Both axles of a small four-wheel rover use this same part. It joins two wheel drives, houses their motors and keeps them dry. Positions are from its middle.

- Each drive has a 32 mm motor and a spigot 39.47 mm in diameter and 34 mm long, with an O-ring. Its 45 mm collar stops against the part's end at ±170.
- Two M5 screws, top and bottom at ±141.5, hold each drive, on flat seals 10 mm across.
- The front axle is clamped in 45 mm saddles at ±75, each with a 4 mm dowel from above. The rear is clamped in one 30 mm wide block in the middle.
- Motor leads leave upwards at the middle through a rubber insert for a 14 mm hole.
- Bending: up to 55 N m beside a front clamp, and less at the lightly loaded rear.
- 400 a year, in wet grass.

Drawn 6061-T6 tube, 45 x 3 mm, already has the clamps' diameter and room for the motors. Its section modulus is about 3.9 cm³, so 55 N m gives 14 MPa. The wall is there for the bored ends, spot faces and blind seats, not for bending.

- Both ends are bored to 39.5 mm for 36 mm, a sliding fit for the spigots. A long chamfer leads each O-ring in.
- The 5.2 mm screw holes have spot faces 11 mm across and 0.7 mm deep, because a flat seal can't close on a round tube. About 2 mm of wall remains there.
- Dowel seats at ±75 are blind, 2 mm deep, so they don't open a leak. The rear axle leaves them unused, which costs less than keeping a second tube.
- One 14 mm hole at the top lets the leads out.

The tube is 340 mm long, faced and bored on a lathe, then drilled on V-blocks. There an end mill cuts the spot faces and the dowel seats, with flat floors: only 1 mm of wall remains under a seat, and a drill's point, 1.2 mm long, would break through it.

CAD program (FreeCAD, mm):

```python
"""Axle tube."""

import FreeCAD as App
import Part
from FreeCAD import Vector

TUBE_D, TUBE_WALL, TUBE_L = 45, 3, 340
MOTOR_X = 136
TUBE_BORE = 39.5
TUBE_SPOT = 11
TUBE_SPOT_DEPTH = 0.7
TUBE_SCREW_Z = 5.5
SPIGOT_L = TUBE_L / 2 - MOTOR_X
CLAMP_X = 75
AXLE_PIN_D = 4
AXLE_PIN_SEAT = 2
LEAD_HOLE = 14
SIDES = (1, -1)


def turned(profile):
    """The solid of a profile of (radius, x) about x."""
    points = [Vector(x, r, 0) for r, x in profile]
    face = Part.Face(Part.makePolygon(points + points[:1]))
    return face.revolve(Vector(0, 0, 0), Vector(1, 0, 0), 360)


Z = Vector(0, 0, 1)


def hole(at, along, d, depth):
    """A drilled hole."""
    return dict(at=Vector(at), along=Vector(along), d=d, depth=depth)


def drills(holes):
    """What those holes take out."""
    return [Part.makeCylinder(h["d"] / 2, h["depth"] + 1, h["at"] - h["along"], h["along"]) for h in holes]


TUBE_SEAT_L = SPIGOT_L + 2
TUBE_END = [
    (TUBE_D / 2 - TUBE_WALL, TUBE_L / 2 - TUBE_SEAT_L - 0.5),
    (TUBE_BORE / 2, TUBE_L / 2 - TUBE_SEAT_L),
    (TUBE_BORE / 2, TUBE_L / 2 - 1.5),
    (TUBE_BORE / 2 + 0.7, TUBE_L / 2),
]  # the chamfer leads the O-ring in
TUBE = [
    (TUBE_D / 2, -TUBE_L / 2),
    (TUBE_D / 2, TUBE_L / 2),
    *TUBE_END[::-1],
    *[(r, -x) for r, x in TUBE_END],
]
TUBE_SPOTS = [
    hole((end * (MOTOR_X + TUBE_SCREW_Z), 0, side * TUBE_D / 2), Z * -side, TUBE_SPOT, TUBE_SPOT_DEPTH)
    for side in SIDES
    for end in SIDES
]
TUBE_HOLES = [hole(h["at"], h["along"], 5.2, TUBE_WALL + 1) for h in TUBE_SPOTS]
TUBE_PIN_SEATS = [hole((end * CLAMP_X, 0, TUBE_D / 2), Z * -1, AXLE_PIN_D + 0.1, AXLE_PIN_SEAT) for end in SIDES]
TUBE_LEAD_HOLE = hole((0, 0, TUBE_D / 2), Z * -1, LEAD_HOLE, TUBE_WALL + 3)

tube = turned(TUBE)
for drill in drills([*TUBE_SPOTS, *TUBE_HOLES, *TUBE_PIN_SEATS, TUBE_LEAD_HOLE]):
    tube = tube.cut(drill)

result = tube
Part.show(result)
```
